- Head of the removable black electrode in a gel tank. It must show its polarity by colour.
- Datum: contact pin's axis at x = 0, y = 110; x runs outward, y = 0 is the tank's centreline, z = 0 the top of the ledge it lies on (x = ±11, y = ±135).
- Pin: M5 stud, screwed into a 15.7 mm acrylic cap below, which sits in the ledge's 16 mm hole.
- Thumb post: M5 stud into the ledge at x = 0, y = 77. This 33 mm from the pin keys the lid.
- End wall: x = −19 to −11, top at z = −0.5, but rising to z = 5 within y = ±96.
- Acrylic blade hanging in the buffer: x = −27 to −21, on two 20 mm arms at y = ±114, tops at z = 1.5.
- Sleeved wire, 1 mm thick, from x = −5, y = 110 to behind the blade.
- Lid's underside: z = 5.
- Lifting the lid pulls the pin up with about 3.5 N.
- The post may be pushed straight down with 100 N.
- Splashed with buffer; washed in dilute bleach.
- 300 a year.

Black cast acrylic gives the colour all through and cements to the blade and cap. The bar is routed from 4 mm sheet, which leaves 1 mm under the lid; 6 mm sheet would hold the lid off its seat.

The body is 21 x 270 mm and stops 0.5 mm short of the end wall's raised middle. Two 20 mm lugs reach over the wall's low parts to the blade. A 1.5 mm deep rebate under each lug locates an arm for cementing. A channel 1.5 mm wide and deep takes the sleeve, so the wall can't pinch it. The lugs' roots have 3.5 mm radii.

The cap locates the bar in the ledge, so the post's hole is 5.5 mm and leaves its M5 stud some play. The pin's hole is 5.3 mm.

The post holds the bar against the lid's pull. At its hole the stress is 3.5 × 33 / (15.5 × 4² / 6) = 2.8 MPa, which is low for acrylic. A push on the post only squeezes the bar onto the ledge.

The model, in CadQuery:

```python
"""Black bar."""

import cadquery as cq

SHEET = 6
THIN = 4
CORNER = 3.5  # routed inside corners
TANK_W = 270
BODY_L = 386
LEDGE_W = 22
POLE_X, PIN_Y = BODY_L / 2 + LEDGE_W / 2, 110
POST_YS = [77, 67]  # black, red: the key, by which a reversed lid stands on both posts with neither contact made
POST_HOLE = 5.5
BAR_W = 21
ARM_W, REBATE = 20, 1.5  # the blade's arms are cemented in rebates under the bar's lugs
BLADE_X = 177
BLADE_W = 248
WIRE_HOLE = 1.5
CAP_WIRE = 5
STUD_HOLE = 5.3
post_y = POST_YS[0]

reach = POLE_X - BLADE_X
lugs = (
    cq.Workplane("XY", origin=(-reach / 2, 0, 0))
    .rarray(1, BLADE_W - ARM_W, 1, 2)
    .rect(reach, ARM_W)
    .extrude(THIN)
)
rebate = cq.Workplane("XY", origin=(-reach + SHEET / 2, 0, 0)).rect(SHEET, TANK_W).extrude(REBATE)
wire_slot = (
    cq.Workplane("XY", origin=(-(reach + CAP_WIRE) / 2, PIN_Y, 0))
    .slot2D(reach - CAP_WIRE + WIRE_HOLE, WIRE_HOLE)
    .extrude(REBATE)
)

bar = (
    cq.Workplane("XY")
    .rect(BAR_W, TANK_W)
    .extrude(THIN)
    .union(lugs)
    .edges("|Z")
    .edges(
        cq.selectors.BoxSelector(
            (-BAR_W / 2 - 1, -BLADE_W / 2 - 1, -1),
            (-BAR_W / 2 + 1, BLADE_W / 2 + 1, THIN + 1),
        )
    )
    .fillet(CORNER)
    .cut(rebate)
    .cut(wire_slot)
)
bar = bar.faces(">Z").workplane(origin=(0, PIN_Y, THIN)).hole(STUD_HOLE)
bar = bar.faces(">Z").workplane(origin=(0, post_y, THIN)).hole(POST_HOLE)

result = bar
```
